A load port's table is a 12 mm plate that sticks out from an upright port plate. Two stiffeners on top of it, one at each side, tie it to that port plate. Design the stiffener so that it fits either side.

The datum is the corner between table top and port plate. Two M6 screws come through the port plate, 10 and 31 mm up, and reach 14 mm in. Three M5 screws come up through the table, 28.5, 168.5 and 308.5 mm out, and reach 9 mm in.

A cover lies 41.1 mm above the table. Sideways there's 14 mm of room on the inner side of the screw line and 7 mm on the outer. A 9 kg pod stands 229 mm out, and an operator may lean on the table's edge, 476 mm out, with 300 N. We make 240 a year.

Half the load falls on each rib: (300 x 476 + 90 x 229) / 2 = 82 N m at the port plate. Height resists this best, so the rib is 40 mm high, which leaves 1.1 mm under the cover. At 41 mm only 0.1 mm would be left, less than a milled bar and a formed plastic cover vary, so the rib might lift the cover.

It is 12 mm thick, which keeps it within the 7 mm on the outer side and leaves 3 mm beside each M6 thread. Even if the rib took the whole moment without help from the table, the stress at the threaded end would be about 28 MPa. Aluminium 6061-T6 yields at roughly ten times that.

The length is 328.5 mm, 20 mm past the outermost screw. The M6 threads are 18 mm deep and the M5 threads 12 mm, both deeper than the screws reach.

It is a plain bar milled from plate, with its edge threads drilled in a jig, then anodised. All holes lie on its middle plane, so one piece serves both sides.

The part in OpenSCAD (millimetres):

```openscad
// Table rib. It stands on the table top at z = 0.
// The port plate's face is y = PORT_OUT (158.5), not y = 0; the table runs out from it toward -y.

$fn = 96;

UPRIGHT_T = 15;
SHEET = 1.5;
DOCK_OUT = 187;
PORT_T = 12;
PORT_IN = DOCK_OUT - UPRIGHT_T - SHEET;
PORT_OUT = PORT_IN - PORT_T;
RIB_T = 12;
RIB_H = 40;
RIB_SCREW_Y = [-150, -10, 130];
RIB_BOLT_Z = [10, 31];
eps = 0.01;

// A hole that goes down from the origin.
module tap(size, depth) {
    translate([0, 0, -depth])
        cylinder(d = size, h = depth + eps);
}

module rib() {
    y_min = RIB_SCREW_Y[0] - 20;

    difference() {
        translate([-RIB_T / 2, y_min, 0])
            cube([RIB_T, PORT_OUT - y_min, RIB_H]);

        // Bolts in the back end
        for (z = RIB_BOLT_Z)
            translate([0, PORT_OUT, z])
                rotate([-90, 0, 0])
                    tap(6, 18);

        // Screws from below
        for (y = RIB_SCREW_Y)
            translate([0, y, 0])
                rotate([180, 0, 0])
                    tap(5, 12);
    }
}

rib();
```
